- The piece is the forearm and blunt hand of a small humanoid. It pushes and points, and small loads are tied to it; it does not grip.
- Datum: the elbow axis, with the arm hanging down.
- It mates with the flat base of a plastic fork, 28 mm below the axis. The flat is 39 mm along the elbow axis and 24 mm across it, and 3 mm thick. It has eight countersunk M2 holes on an 8 mm grid, three by three without the centre. The screws come from above.
- The tip must reach 116 mm below the axis.
- Load: 0.1 kg at the tip. At the elbow servo's stall, 1.5 N m, the tip can press with 13 N.
- The forearm should be light, since the shoulder carries it at full reach.
- Dry indoor use, with knocks in falls.
- Two a year, left and right.

Low weight at long reach suggests an open frame rather than a solid bar. It is printed lying on its side in ABS, so the layers run round the frame and bending does not pull them apart.

The frame is 23 mm deep and 36.6 mm wide at the fork, within the fork's flat. One wall runs straight to the tip and the other slants in to meet it, leaving a 9.3 mm wide end. The straight wall is 6.3 mm thick and the slanted one 6.3 to 7.2 mm. A slot of 10 × 59 mm in the straight wall and a window of 12 × 27 mm in the slanted one take out more weight.

The base is 7 mm thick, with eight hexagon pockets on its inside. Nuts go in through the open frame, so the screws do not rely on threads in plastic. At stall the base sees 13 × 88 = 1,140 N mm. Over rows 16 mm apart that is about 24 N for each of three screws. The frame is the same front to back, so turning it round serves the other arm.

CAD program (build123d, mm):

```python
"""Forearm. An open frame; its straight side, +x, faces the body."""

import math
from build123d import *

X, Y, Z = Vector(1, 0, 0), Vector(0, 1, 0), Vector(0, 0, 1)
CUT = Mode.SUBTRACT
NUT = {2: (4, 1.6), 2.5: (5, 2), 3: (5.5, 2.4), 6: (10, 5.2)}  # across flats, height
HOLE_PLAY = 0.3
HORN_CIRCLE = 16
FORK_REACH = 28
FORK_GRID = [(u * HORN_CIRCLE / 2, v * HORN_CIRCLE / 2) for u in (-1, 0, 1) for v in (-1, 0, 1) if u or v]  # the holes in its base
FOREARM, FOREARM_HALF, FOREARM_T, FOREARM_BASE = 116, 18.3, 23, 7


def spot(axis, at, u, v):
    """The point u, v on the plane across an axis: (y, z) across X, (x, z) across Y, (x, y) across Z."""
    return Vector(at, u, v) if axis.X else Vector(u, at, v) if axis.Y else Vector(u, v, at)


def outline(axis, at, corners):
    """A sketch through corners (u, v) or (u, v, radius)."""
    face = Face(Wire.make_polygon([spot(axis, at, *c[:2]) for c in corners]))
    for c in corners:
        if len(c) > 2:
            face = face.fillet_2d(c[2], [min(face.vertices(), key=lambda p: (Vector(p) - spot(axis, at, *c[:2])).length)])
    return face


def prism(axis, a, b, corners, mode=Mode.ADD):
    extrude(outline(axis, a, corners), amount=b - a, dir=axis, mode=mode)


def rounded(us, vs, r):
    return [(us[0], vs[0], r), (us[1], vs[0], r), (us[1], vs[1], r), (us[0], vs[1], r)]


def circle_of(count, d=HORN_CIRCLE, centre=(0, 0)):
    return [(centre[0] + d / 2 * math.cos(2 * math.pi * i / count), centre[1] + d / 2 * math.sin(2 * math.pi * i / count)) for i in range(count)]


def hexagon(across, centre=(0, 0)):
    return circle_of(6, across / math.cos(math.pi / 6), centre)


def section(profile):
    """The sketch of a turned shape, from (radius, z)."""
    return outline(Y, 0, profile)


def bores(out, at, centres, profile):
    """Turned holes in the face that looks along out."""
    with Locations(*[Plane(spot(out, at, *c), z_dir=out) for c in centres]):
        add(Solid.revolve(section(profile), 360, Axis.Z), mode=CUT)


def holes(out, at, centres, d, depth):
    bores(out, at, centres, [(0, 0), (d / 2, 0), (d / 2, -depth), (0, -depth)])


def nut_pockets(out, at, centres, size):
    way = out.dot(Vector(1, 1, 1))
    for c in centres:
        prism(out * way, at, at - way * NUT[size][1], hexagon(NUT[size][0] + 0.2, c), CUT)


with BuildPart() as forearm:
    half, base = FOREARM_T / 2, -FORK_REACH - FOREARM_BASE
    prism(Y, -half, half, [(-FOREARM_HALF, -FORK_REACH), (FOREARM_HALF, -FORK_REACH), (FOREARM_HALF, -FOREARM, 1), (9, -FOREARM, 1), (-FOREARM_HALF, -63, 2)])
    prism(Y, -half, half, [(-12, base, 1), (12, base, 1), (12, -106, 1), (-12, -61.5, 2)], CUT)
    chamfer(forearm.faces().filter_by(Axis.Y).edges(), 0.8)
    prism(X, 11, FOREARM_HALF, rounded((-5, 5), (-100, -41), 3), CUT)
    prism(X, -FOREARM_HALF, 11, rounded((-6, 6), (-96, -69), 1.5), CUT)
    holes(Z, -FORK_REACH, FORK_GRID, 2 + HOLE_PLAY, FOREARM_BASE)
    nut_pockets(-Z, base, FORK_GRID, 2)

result = forearm.part
```
